This is the coloured upper shell of a robotic mower. Coordinates in mm: x to the tail from the rear axle, y sideways, z up.

Its lower edge meets the skirt along (-352, 0, 116), (-190, ±158, 98), (32, ±126, 217), (84, 0, 215). Its opening takes the console surround along (-281, 0, 168), (-168, ±114, 200), (21, ±79, 217), (48, 0, 220).

From below, 3.5 mm screws hold the skirt at (-296, ±119, 142), (-185, ±136, 145), (-46, ±118, 194), (74, ±30, 201). Screws of 2.9 mm hold the surround near (-290, ±43, 152), (-187, ±120, 182), (-70, ±94, 192), (51, ±60, 202).

Rubber posts with M4 studs end at (-228, ±120, 156). A 10 × 5 magnet sits at (-304, 0), underside z = 139. Dock pins enter at y ±14, z 119.

It meets sun, rain and bumps from 7.5 kg at 0.35 m/s. 30,000 a year.

Everything fastens from below, so the outside can stay free of screws. The hood is one smooth wall, 3.4 mm thick, that rises from the skirt's seam over a rounded shoulder and a slightly bulged crown to the opening. The bulge stiffens the broad top against bumps.

Bosses hang from the wall down to each given height: 7.6 mm across for the larger screws, 6.4 for the smaller. Their cores run up close under the skin but leave at least 2.6 mm of plastic, which keeps the bosses from being solid lumps that would sink the show surface. Two wider bosses take heat-set M4 inserts for the posts, and one at the nose has a 10.1 mm pocket for the magnet.

A notch in the nose's lower edge, about 100 mm wide, leaves the charging pins a free way in. Each flank has three bevelled vents. They are for looks only: the skirt runs on under the hood, 0.4 mm behind them, and lets no air through.

I choose injection-moulded ASA because it keeps its colour in sunlight without paint. Side slides form the vents.

CAD program (CadQuery, mm):

```python
"""Hood."""

import math
import cadquery as cq

STATIONS, STEPS, CREASE, FENDER_TIP = 21, 3, 2, 18
PATCHES = (0, CREASE, 6, 9, 11, 14, FENDER_TIP, STATIONS)
SEAM = {0: (-352, 0, 116), 2: (-346, 70, 116), 3: (-335, 100, 118), 4: (-317, 125, 121), 5: (-293, 141, 123), 5.7: (-276, 149, 124), 6.1: (-266, 152, 121), 6.9: (-240, 157, 103),
        7.3: (-226, 158, 98), 8: (-190, 158, 98), 8.9: (-158, 156, 100), 9.4: (-147, 155, 105), 10: (-136, 152, 121), 11: (-127, 149, 147), 12: (-117, 145, 172), 13: (-103, 140, 189),
        14: (-77, 133, 201), 15: (-45, 129, 208), 16: (-7, 127, 214), 17: (32, 126, 217), 18: (54, 114, 217), 19: (69, 88, 216), 20: (81, 48, 215), 21: (84, 0, 215)}
SHOULDER = {0: (-350, 0, 131), 2: (-343, 68, 132), 3: (-332, 98, 136), 4: (-315, 124, 141), 6: (-268, 148, 144), 8: (-201, 151, 143), 9: (-170, 149, 146), 10: (-152, 145, 153), 11: (-139, 142, 166),
            12: (-125, 137, 182), 13: (-107, 130, 195), 14: (-79, 123, 204), 15: (-46, 118, 210), 16: (-8, 116, 215), 17: (27, 115, 218), 18: (46, 105, 219), 19: (61, 82, 218), 20: (71, 46, 217), 21: (74, 0, 217)}
OPENING = {0: (-281, 0, 168), 1: (-280, 42, 169), 1.7: (-277, 68, 171), 2: (-273, 78, 174), 3: (-258, 92, 184), 4: (-240, 100, 192), 6: (-204, 110, 197), 8: (-168, 114, 200), 9: (-150, 112, 202), 10: (-138, 107, 203),
           11: (-125, 100, 204), 12: (-111, 92, 206), 13: (-96, 88, 207), 15: (-45, 84, 212), 16: (-8, 81, 215), 17: (21, 79, 217), 18: (36, 72, 218), 19: (44, 57, 219), 21: (48, 0, 220)}
CROWN = {0: 0.1, 2: 0.09, 2.4: 0.15, 3.4: 0.21, 7: 0.18, 11: 0.22, 12: 0.2, 14: 0.09, 16: 0.04, 21: 0.03}  # twice how far the hood bulges, as a share of its span
SURROUND_LEAN = {0: 9, 2: 13, 3: 13, 4: 5, 21: 4}
HOOD_WALL = 3.4
SHELL_GAP = 0.4
SURROUND_DEPTH = 19
VENTS = [[(-257, 127), (-221, 126), (-211, 105), (-230, 105), (-240, 111)], [(-215, 126), (-187, 128), (-184, 105), (-207, 105)], [(-182, 128), (-144, 132), (-147, 117), (-157, 107), (-179, 105)]]
PORT_W = 98
PORT_TOP = 139.5
HOOD_SCREWS = [(-296, 119, 142), (-185, 136, 145), (-46, 118, 194), (74, 30, 201)]
EAR_STATIONS, EAR_OUT = (1, 7, 14, 19), 6.5  # the surround's screws
POSTS = [(-228, 120), (48, 134)]
POST_H = 25
BUMP_X = -304
BUMP_Z = 139
RIM_Z = 131
LONG, SHORT = (2.7, 7.6, 3.9), (2.3, 6.4, 3.3)
UP = cq.Vector(0, 0, 1)


def slope(degrees):
    return math.tan(math.radians(degrees))


def both(places):
    """Each place, and its mirror image on the other side."""
    return [(p[0], side * p[1], *p[2:]) for p in places for side in (-1, 1)]


def outline(corners, z=0, grow=0):
    """A level wire through corners (x, y, radius), moved outward by grow."""
    spots = [cq.Vector(c[0], c[1], z) for c in corners]
    hand = math.copysign(1, sum(a.cross(b).z for a, b in zip(spots, spots[1:] + spots[:1])))
    bends = []
    for k, spot in enumerate(spots):
        come, go = (spot - spots[k - 1]).normalized(), (spots[(k + 1) % len(spots)] - spot).normalized()
        spot = spot + (come + go).cross(UP) * (hand * grow / (1 + come.dot(go)))
        if len(corners[k]) < 3 or not corners[k][2]:
            bends.append([spot])
            continue
        r, half = max(corners[k][2] + grow * hand * math.copysign(1, come.cross(go).z), 0.3), math.acos(come.dot(go)) / 2
        bends.append([spot - come * (r * math.tan(half)), spot + (go - come).normalized() * (r / math.cos(half) - r), spot + go * (r * math.tan(half))])
    edges = []
    for bend, after in zip(bends, bends[1:] + bends[:1]):
        if len(bend) == 3:
            edges.append(cq.Edge.makeThreePointArc(*bend))
        edges.append(cq.Edge.makeLine(bend[-1], after[0]))
    return cq.Wire.assembleEdges(edges)


def stack(corners, *levels, on):
    """The outline lofted through levels (height, grow)."""
    return cq.Solid.makeLoft([outline(corners, z, grow).moved(on.location) for z, grow in levels], True)


def drafted(corners, z0, z1, draft, grow, on):
    """The outline drawn from z0 to z1, narrowing by the draft."""
    return stack(corners, (z0, grow), (z1, grow - abs(z1 - z0) * slope(draft)), on=on)


def peg(at, d, z0, z1, draft=0.6):
    """A round boss or core pin, d across at z0, narrowing toward z1."""
    height, foot, way = abs(z1 - z0), cq.Vector(at[0], at[1], z0), cq.Vector(0, 0, math.copysign(1, z1 - z0))
    if draft:
        return cq.Solid.makeCone(d / 2, d / 2 - height * slope(draft), height, foot, way)
    return cq.Solid.makeCylinder(d / 2, height, foot, way)


def side_plane(side):
    """Sketches in x and z; heights are y on that side."""
    return cq.Plane(origin=(0, 0, 0), xDir=(1, 0, 0), normal=(0, side, 0))


def across(corners, side, *levels):
    """Corners (x, z, radius) lofted along y through levels (distance from the middle, grow), on one side."""
    return stack([(x, -side * z, *rest) for x, z, *rest in corners], *levels, on=side_plane(side))


def between(table, station):
    """The table's value at a station, on straight lines between its rows."""
    keys = sorted(table)
    a, b = next((a, b) for a, b in zip(keys, keys[1:]) if station <= b)
    return table[a] + (table[b] - table[a]) * (station - a) / (b - a)


MARKS = [k / STEPS for k in range(STATIONS * STEPS + 1)]


def trace(table):
    """Points along a smooth character line, at every mark."""
    points, run = [cq.Vector(*p) for p in table.values()], [0.0]
    for a, b in zip(points, points[1:]):
        run.append(run[-1] + (b - a).Length)
    curve = cq.Edge.makeSpline(points, tangents=[cq.Vector(0, 1, 0), cq.Vector(0, -1, 0)], parameters=run, scale=False)
    lengths = dict(zip(table, run))
    return [curve.positionAt(between(lengths, m), mode="parameter") for m in MARKS]


def mirrored(point):
    return cq.Vector(point.x, -point.y, point.z)


def along(row, k):
    """The ways from the point before and to the point after, across the middle at the ends."""
    before, after = row[k - 1] if k else mirrored(row[1]), row[k + 1] if k + 1 < len(row) else mirrored(row[-2])
    return (row[k] - before).normalized(), (after - row[k]).normalized()


def outward(row):
    return [UP.cross(sum(along(row, k), cq.Vector())).normalized() for k in range(len(row))]


def sunk(rows, depth):
    """The rows moved into the shell by depth, mitred at creases."""
    moved = []
    for j, row in enumerate(rows):
        moved.append([])
        for k, point in enumerate(row):
            climbs = [rows[i + 1][k] - rows[i][k] for i in (j - 1, j) if 0 <= i < len(rows) - 1]
            normals = [climb.cross(way).normalized() for climb in climbs for way in along(row, k)]
            mean = sum(normals, cq.Vector()) * (1 / len(normals))
            moved[-1].append(point - mean * (depth / mean.dot(mean)))
    return moved


def blend(a, b, share):
    return [p + (q - p) * share for p, q in zip(a, b)]


def bow(a, pull, b, share):
    return blend(blend(a, pull, share), blend(pull, b, share), share)


def piece_of(row, first, last):
    """The spline through a row between two stations."""
    def way(station, sense):
        k, line = station * STEPS + 1, [mirrored(row[1]), *row, mirrored(row[-2])]
        if station in (CREASE, FENDER_TIP):
            return (line[k + sense] * 4 - line[k] * 3 - line[k + 2 * sense]) * (sense / 2)
        return (line[k + 1] - line[k - 1]) * 0.5

    points = row[first * STEPS:last * STEPS + 1]
    return cq.Edge.makeSpline(points, tangents=[way(first, 1), way(last, -1)], parameters=[float(k) for k in range(len(points))], scale=False)


def skinned(rows, creases):
    """The solid whose section is the closed chain of rows, all round the mower. Faces are smooth between the rows listed as creases."""
    wires = [cq.Wire.assembleEdges([piece_of(row, a, b) for a, b in zip(PATCHES, PATCHES[1:])]) for row in rows + rows[:1]]
    faces = [face for a, b in zip(creases, creases[1:] + [len(rows)]) for face in cq.Solid.makeLoft(wires[a:b + 1], b == a + 1).Faces()]
    return cq.Solid.makeSolid(cq.Shell.makeShell(faces + [face.mirror("XZ") for face in faces]))


def hanger(wall, at, d, z, bore):
    """A boss that hangs from a shell down to z, and its core."""
    low, high = cq.Vector(at[0], at[1], 0), cq.Vector(at[0], at[1], 300)
    point = max((v.Center() for v in cq.Edge.makeLine(low, high).intersect(wall).Vertices()), key=lambda p: p.z)
    normal = wall.facesIntersectedByLine(high, UP)[0].normalAt(point).normalized()
    above = cq.Workplane(cq.Plane(origin=point - normal * 1.5, normal=normal)).rect(200, 200).extrude(200)
    boss = peg(at, d, z, point.z + d, -0.6).cut(above.val())
    return boss, peg(at, bore, z, point.z - (2.6 + bore / 2 * math.hypot(normal.x, normal.y)) / normal.z, 0.55)


def hood_rows():
    """From the seam up: flank, rounded shoulder, crown, opening."""
    seam, shoulder, opening = trace(SEAM), trace(SHOULDER), trace(OPENING)
    spans = [b - a for a, b in zip(shoulder, opening)]
    pull = [a + s * 0.5 + s.cross(UP).cross(s).normalized() * (s.Length * between(CROWN, m)) for a, s, m in zip(shoulder, spans, MARKS)]
    crown = [bow(shoulder, pull, opening, share) for share in (0.1, 0.325, 0.55, 0.775, 1)]
    flank = [a + (b - a).normalized() * (c - a).Length for a, b, c in zip(shoulder, seam, crown[0])]
    return [seam, flank, bow(flank, shoulder, crown[0], 0.5), *crown]


def surround_side(height, inset=0):
    """The surround's outer wall at a height over the hood's opening."""
    opening, row = hood_rows()[-1], []
    for point, out, mark in zip(opening, outward(opening), MARKS):
        foot, rise = point - out * inset, UP - out * slope(between(SURROUND_LEAN, mark))
        row.append(foot + rise * height)
    return row


def hood_wall():
    outer = hood_rows()
    inner = sunk(outer, HOOD_WALL)[:-1] + [surround_side(-HOOD_WALL * 1.1)]
    return skinned(outer + inner[::-1], [0, 1, 3, 7, 8, 12, 14, 15])


def surround_ears():
    """x, y and top of each ear of the surround, on one side."""
    foot = surround_side(-SURROUND_DEPTH, SHELL_GAP)
    outs = outward(foot)
    spots = [(foot[s * STEPS], outs[s * STEPS]) for s in EAR_STATIONS]
    return [(round(p.x + out.x * EAR_OUT, 1), round(p.y + out.y * EAR_OUT, 1), round(p.z) + 2) for p, out in spots]


def insert_hole(at, z):
    """For an M4 heat-set insert that goes in from below."""
    return peg(at, 5, z, z + 9, 0)


def group(shapes):
    return cq.Workplane("XY").newObject(shapes)


def hood_body():
    wall, post_z = hood_wall(), RIM_Z + POST_H
    hangers = [hanger(wall, p, LONG[1], p[2], LONG[0]) for p in both(HOOD_SCREWS)] + [hanger(wall, p, SHORT[1], p[2], SHORT[0]) for p in both(surround_ears())]
    hangers += [hanger(wall, p, 10.4, post_z, 4.4) for p in both(POSTS[:1])] + [hanger(wall, (BUMP_X, 0), 13.4, BUMP_Z, 8.4)]
    inserts = [insert_hole(p, post_z) for p in both(POSTS[:1])] + [peg((BUMP_X, 0), 10.1, BUMP_Z, BUMP_Z + 5, 0)]
    port = [(-PORT_W / 2 - 7, 100), (PORT_W / 2 + 7, 100), (PORT_W / 2 - 7, PORT_TOP, 8), (7 - PORT_W / 2, PORT_TOP, 8)]
    return (
        cq.Workplane(obj=wall)
        .union(group([boss for boss, core in hangers]))
        .cut(group([core for boss, core in hangers]))
        .cut(group(inserts))
        .cut(group([drafted(port, -370, -320, 3, 1, cq.Plane.named("YZ"))]))
    )


def hood_vents(side):
    """Three bevelled windows."""
    return [across([(x, z, 1.5) for x, z in vent], side, (141, -3), (160, 1.2), (260, 2.2)) for vent in VENTS]


result = hood_body().cut(group(hood_vents(-1) + hood_vents(1)))
```
